A small dart launcher tilts above the toy robot's right shoulder. Its carrier is split on the vertical plane through the tilt axis, and the front half is yours. Datum: the middle of that axis.

- Launcher: side faces at ±10, 8 mm journals out to 13.95, an 8 × 1.5 O-ring on each. Stop pins, 4 thick, are 9 below and reach out to 12. Your half stops the muzzle at 14° up. Keep 19.5 clear below the axis in the middle; the launcher's underside is rounded, and at 8 to either side it needs 16.3.
- Torso: a pocket from 30 to 45 inboard, floor 49.7 below, reaching 11 forward of the split. A post through it, 35.5 inboard and 44.5 below, is 7.4 thick in front and 7.63 at the split.
- Rear half: 4.45 sockets, 1 deep, with 2.6 holes, at 26.3 below the axis, and at 39.8 inboard and 32.7 below. Its 2.3 × 8 tapping screws reach 5.4 past the split.
- A four-wire lead comes out of the end of the hollow inboard journal, and leaves inboard at 41 below, by a way 3.2 wide.
- The shoulder's top is 38 below.

Children press on the muzzle, 82 ahead, with 10 N. 100,000 a year.

10 N on the muzzle puts 0.8 N·m of twist into the arm, and two hollow halves are weak in twist. Three diagonal ribs at 35° therefore cross the arm. They stop 1.8 mm short of the split, so the lead runs between them and those of the rear half.

The piece is black ABS, injection moulded, with 1.9 mm walls, 2 in front and 1.6 round the cheeks. Arm and foot are 10.8 mm deep, which leaves 0.2 mm to the torso's seam; the cheeks, above the torso, are 12 deep. Its foot fills the pocket, and an eye slides over the torso's post with about 0.1 mm of play, following the post's taper.

A fork holds the launcher from both sides in round cheeks of 24 mm. Each cheek has half an O-ring seat of 10.3 mm and half a bore of 8.25, so friction holds the tilt. A notch 4.2 mm deep in each cheek catches a stop pin at 14°.

Two posts with 1.9 mm pilot holes and locating spigots take the screws from behind.

The model, in build123d:

```python
"""Bracket front. Drawn in the robot's coordinates: the middle of the tilt axis lies at (-77.5, 340, 0).
Inboard is +x, up is +y, and z runs forward from the split."""

import functools
import math
from collections import namedtuple
from build123d import *

WALL = 1.6
RIB = 1.3
DRAFT = 0.6
SHUT_OFF = 3
CORNER_R, ROOT_R = 0.8, 0.5  # inside corners between walls, and the roots of ribs and posts
PILOT, PILOT_DEPTH, SCREW_HOLE = 1.9, 11, 2.6
POST, WELL_POST, WELL, SPIGOT, SPIGOT_L, SEAT = 4.7, 7.4, 5, 4.2, 1, 2.6
JOURNAL = 8
RING_SEAT = 10.3
RING_ROOM = 2.2
JOURNAL_L = 3.7
PLAY = 0.25
TORSO_SCREWS = [(side * x, y) for x, y in ((42, 295.5), (32.2, 227), (9.5, 179)) for side in (-1, 1)]
STOP_PIN = 4
STOP_R = 9.5
POD_AT, POD_DIP, POD_RANGE = (-77.5, 11, 340), 6, (-20, 6.5)
POD_W = 10
BRACKET_FOOT = (-47.5, -32.5, 290.3)  # it stands in a socket in the torso's back, with an eye on the shoulder's screw post
BRACKET = [(BRACKET_FOOT[1], BRACKET_FOOT[2], 2), (BRACKET_FOOT[1], 312.5, 3), (-59, 314.5, 1), (-60, 318, 2.5), (-64, 320.5, 3), (-60.7, 329, 8), (-60.7, 340, 1), (-67.2, 340, 1), (-67.2, 328, 4), (-71.5, 320, 4),
           (-83.5, 320, 4), (-87.8, 328, 4), (-87.8, 340, 1), (-94.3, 340, 1), (-94.3, 326, 6), (-81, 307.5, 5), (-52, 306.5, 4), (BRACKET_FOOT[0], 303, 3), (BRACKET_FOOT[0], BRACKET_FOOT[2], 5)]
BRACKET_WALL, BRACKET_DEPTH, BRACKET_CHEEK, BRACKET_SCREWS = 1.9, 10.8, (24, 16.8), [(POD_AT[0], 313.7), (-37.7, 307.3)]
BRACKET_BRACES = [((-61.5, 311), 35), ((-56, 310.4), -35), ((-50.5, 310), 35)]  # diagonal ribs on both sides of the lead take the pod's twist
BRACKET_EYE = TORSO_SCREWS[0]
BRACKET_CLAMP = (-35.3, 293.1)
BRACKET_LEAD = (299, 3.2)


def lean(height, degrees=DRAFT):
    return abs(height) * math.tan(math.radians(degrees))


def box(x0, x1, y0, y1, r=0):
    return [(x0, y0, r), (x1, y0, r), (x1, y1, r), (x0, y1, r)]


def turns(corners):
    """For each corner: its point, the ways in and out, and the angle it turns by, positive where the outline is convex."""
    points = [Vector(c[0], c[1]) for c in corners]
    hand = math.copysign(1, sum(p.cross(q).Z for p, q in zip(points, points[1:] + points[:1])))
    for k, p in enumerate(points):
        into, out = (p - points[k - 1]).normalized(), (points[(k + 1) % len(points)] - p).normalized()
        yield p, into, out, hand * math.atan2(into.cross(out).Z, into.dot(out)), hand


def inset(corners, by):
    moved = []
    for corner, (p, into, out, angle, hand) in zip(corners, turns(corners)):
        p += Vector(0, 0, hand).cross(into + out) * (by / (1 + into.dot(out)))
        r = corner[2] if len(corner) > 2 else 0
        moved.append((p.X, p.Y, r and max(r - math.copysign(1, angle) * by, 0.2)))
    return moved


def shares(corners):
    """The share of the side before and of the side after that each corner's radius takes."""
    sides = [math.dist(c[:2], d[:2]) for c, d in zip(corners, corners[1:] + corners[:1])]
    wants = [c[2] * math.tan(abs(turn[3]) / 2) for c, turn in zip(corners, turns(corners))]
    fits = [min(1, 0.96 * side / (a + b + 1e-9)) for side, a, b in zip(sides, wants, wants[1:] + wants[:1])]
    takes = [want * min(fits[k - 1], fits[k]) for k, want in enumerate(wants)]
    return [(take / sides[k - 1], take / sides[k]) for k, take in enumerate(takes)]


def outline(corners, z=0):
    points, edges, ends = [Vector(c[0], c[1], z) for c in corners], [], []
    for k, (before, after) in enumerate(shares(corners)):
        p = points[k]
        ends.append((p + (points[k - 1] - p) * before, p + (points[(k + 1) % len(points)] - p) * after))
    for k, (start, end) in enumerate(ends):
        if (end - start).length > 1e-6:
            edges.append(Edge.make_tangent_arc(start, points[k] - start, end))
        edges.append(Edge.make_line(end, ends[(k + 1) % len(ends)][0]))
    return Wire(edges)


def taper(first, z0, last, z1):
    return Solid.make_loft([outline(first, z0), outline(last, z1)], ruled=True)


def slab(corners, z0, z1, draft=DRAFT):
    """A prism that has these corners at z0 and narrows toward z1; a negative draft widens it."""
    return taper(corners, z0, inset(corners, lean(z1 - z0, draft)), z1) if draft else Solid.extrude(Face(outline(corners, z0)), (0, 0, z1 - z0))


def peg(at, d, z0, z1, draft=DRAFT):
    """A round pin of diameter d at z0 that narrows toward z1; a negative draft widens it."""
    plane = Plane((at[0], at[1], z0), x_dir=(0.8, 0.6, 0), z_dir=(0, 0, z1 - z0))
    return Solid.make_cone(d / 2, d / 2 - lean(z1 - z0, draft), abs(z1 - z0), plane) if draft else Solid.make_cylinder(d / 2, abs(z1 - z0), plane)


def rim_at(shape, z):
    """The edges that lie level at this height."""
    return shape.edges().filter_by(lambda edge: all(abs((edge @ t).Z - z) < 1e-3 for t in (0, 0.4, 1)))


def rounded(solid, z, r=CORNER_R):
    """A body or a room whose end at this height has a round edge."""
    return solid.fillet(r, rim_at(solid, z))


def rod(start, end, d, end_d=None):
    """A cylinder or cone that lies along the parting, its seam turned down."""
    way = Vector(end) - Vector(start)
    plane = Plane(start, x_dir=(0, 0, -1), z_dir=way)
    return Solid.make_cone(d / 2, end_d / 2, way.length, plane) if end_d else Solid.make_cylinder(d / 2, way.length, plane)


def rib(x0, x1, y0, y1, z0, z1=50):
    """A rib that ends at z0 and thickens toward the wall."""
    return slab(box(min(x0, x1), max(x0, x1), min(y0, y1), max(y0, y1)), z0, z1, -DRAFT)


Form = namedtuple("Form", "body room openings wells studs", defaults=((), (), ()))


def posts(spots, wells, d=POST, z=0):
    """Screw posts of a shell: wide ones with wells for the heads, or slim ones with pilot holes."""
    return [peg(at, WELL_POST, z, 45, -DRAFT) if wells else peg(at, d, z, 45, -DRAFT) - peg(at, PILOT, z, z + PILOT_DEPTH) for at in spots]


def tie(at, angle, wells):
    """A web from a screw post to the wall beside it."""
    return Pos(*at) * Rot(0, 0, angle) * (rib(2, 9, -2, 2, 0) if wells else rib(1.4, 9, -0.8, 0.8, 0))


def screw_features(spots, wells):
    """Openings, wells and studs of a shell's screws: each slim post's spigot locates in the wide post of the other half."""
    if wells:
        seats = [peg(at, SPIGOT + PLAY, -1, SPIGOT_L, 0) + peg(at, SCREW_HOLE, 0, SEAT, 0) for at in spots]
        return seats, [peg(at, WELL, SEAT, 45, -DRAFT) for at in spots], []
    return [], [], [peg(at, SPIGOT, 0, -SPIGOT_L, 8) - peg(at, PILOT, 0, -2, -8) for at in spots]


def friction_seat(start, way, beyond=0.6):
    """The half bores of a friction pivot, from the face where the journal enters: the O-ring's seat, then the bearing."""
    profile = [(-1.5, 0), (-0.5, RING_SEAT / 2), (RING_ROOM - 0.1, RING_SEAT / 2), (RING_ROOM, (JOURNAL + PLAY) / 2), (JOURNAL_L + beyond, (JOURNAL + PLAY) / 2), (JOURNAL_L + beyond + 0.1, 0)]
    return Plane(start, x_dir=way, z_dir=(0, 0, 1)) * Rot(-90, 0, 0) * Solid.revolve(Face(Wire.make_polygon(profile)), 360, Axis.X)


def drum(profile, at, angle=0, turn=180):
    """The upper half of a turned shape whose axis lies in the parting: profile is (along, radius), from at in the direction angle."""
    face = Face(Wire.make_polygon([(profile[0][0], 0), *profile, (profile[-1][0], 0)]))
    return Pos(*at) * Rot(0, 0, angle) * Rot(0 if turn == 180 else -90, 0, 0) * Solid.revolve(face, turn, Axis.X)


def notch(x0, x1, y0, y1, depth, r=0, draft=DRAFT):
    """A notch that the core makes in a rib or wall."""
    return slab(inset(box(min(x0, x1), max(x0, x1), min(y0, y1), max(y0, y1), r), -lean(depth + 1, draft) / 2), -1, depth, draft)


def eye_d(y):
    """The bore of the bracket's eye, which follows the draft of the torso's post."""
    return WELL_POST + 0.1 + 2 * lean(y)


@functools.cache
def bracket_form(back):
    """Drawn with the robot's x; z runs from the plane of the pod's pivot."""
    seats, wells, spigots = screw_features(BRACKET_SCREWS, back)
    (cheek, outer), inner, pivot, high = BRACKET_CHEEK, POD_W + PLAY, (POD_AT[0], POD_AT[2]), BRACKET_DEPTH
    (x, y), (lead, lead_d), end, roof = BRACKET_SCREWS[0], BRACKET_LEAD, BRACKET_FOOT[1], high - WALL - 0.4
    with BuildPart() as body:
        add(slab(BRACKET, 0, high - 0.8, 1))
        add(taper(inset(BRACKET, lean(high - 0.8, 1)), high - 0.8, inset(BRACKET, 0.8), high))
        add([drum([(inner - 0.1, 3), (inner + 0.5, cheek / 2), (outer - 0.8, cheek / 2), (outer + 0.2, cheek / 2 - 1.2), (outer + 0.4, 7.5), (outer + 1, 7), (outer + 1.4, 1)], pivot, angle) for angle in (0, 180)])
    with BuildPart() as room:
        add(rounded(slab([(*at, max(r, 2 * ROOT_R)) for *at, r in inset(BRACKET, BRACKET_WALL)], -0.5, roof, 1), roof, ROOT_R))
        add([drum([(inner + RIB, 3), (inner + RIB + 0.5, cheek / 2 - WALL), (outer - 1.4, cheek / 2 - WALL), (outer - 0.9, 3)], pivot, angle, 360) for angle in (0, 180)])
        add([rib(pivot[0] + side * inner, pivot[0] + side * (inner + JOURNAL_L - 0.3), pivot[1] - 12, pivot[1] + 12, 0) for side in (-1, 1)], mode=Mode.SUBTRACT)
        add([*posts(BRACKET_SCREWS, back), tie(BRACKET_SCREWS[1], 45, back), *(rib(x - 1.6, x + 1.6, y + way * 1.5, y + way * 7, 0) for way in (-1, 1))], mode=Mode.SUBTRACT)
        add(peg(BRACKET_EYE, eye_d(POD_AT[1]) + 2.6, 0, high, -DRAFT), mode=Mode.SUBTRACT)
        add([Pos(*at) * Rot(0, 0, angle) * rib(-4.8, 4.8, -RIB / 2, RIB / 2, 1.8, high) for at, angle in BRACKET_BRACES], mode=Mode.SUBTRACT)
        if back:
            add(rib(BRACKET_EYE[0], end, BRACKET_FOOT[2], BRACKET_CLAMP[1] + POST / 2, 2), mode=Mode.SUBTRACT)
    tilt = POD_DIP + POD_RANGE[back]
    stop = STOP_PIN / 2 + (STOP_R - 0.5) * math.sin(math.radians(abs(tilt)))
    openings = [*seats, *(friction_seat((pivot[0] + side * inner, pivot[1], 0), (side, 0, 0)) for side in (-1, 1)),
                *(notch(pivot[0] + side * (inner - 1), pivot[0] + side * (inner + 2.2), pivot[1] - STOP_R - STOP_PIN / 2 + 0.2, pivot[1] - STOP_R + STOP_PIN / 2 + 1.2, stop, draft=SHUT_OFF) for side in (-1, 1)),
                notch(pivot[0] + inner + 2, pivot[0] + inner + 4, pivot[1] - 13.2, pivot[1] - 8, 2.2),  # the lead passes the inner bearing
                rod((end - 3, lead, 0), (end + 1, lead, 0), lead_d)]  # and leaves between the halves, inside the torso
    if back:
        wells += [peg(BRACKET_EYE, eye_d(POD_AT[1]), 0, high + 1, -DRAFT), peg(BRACKET_CLAMP, PILOT, high, high - 7.5)]
    else:
        openings.append(peg(BRACKET_EYE, eye_d(POD_AT[1] + 1), -1, high))
    return Form(body.part, room.part, openings, wells, spigots)


form = bracket_form(False)

with BuildPart() as piece:
    add(form.body)
    add(form.room, mode=Mode.SUBTRACT)
    for cuts in (form.openings, form.wells):
        if cuts:
            add(list(cuts), mode=Mode.SUBTRACT)
    if form.studs:
        add(list(form.studs))

result = piece.part
```
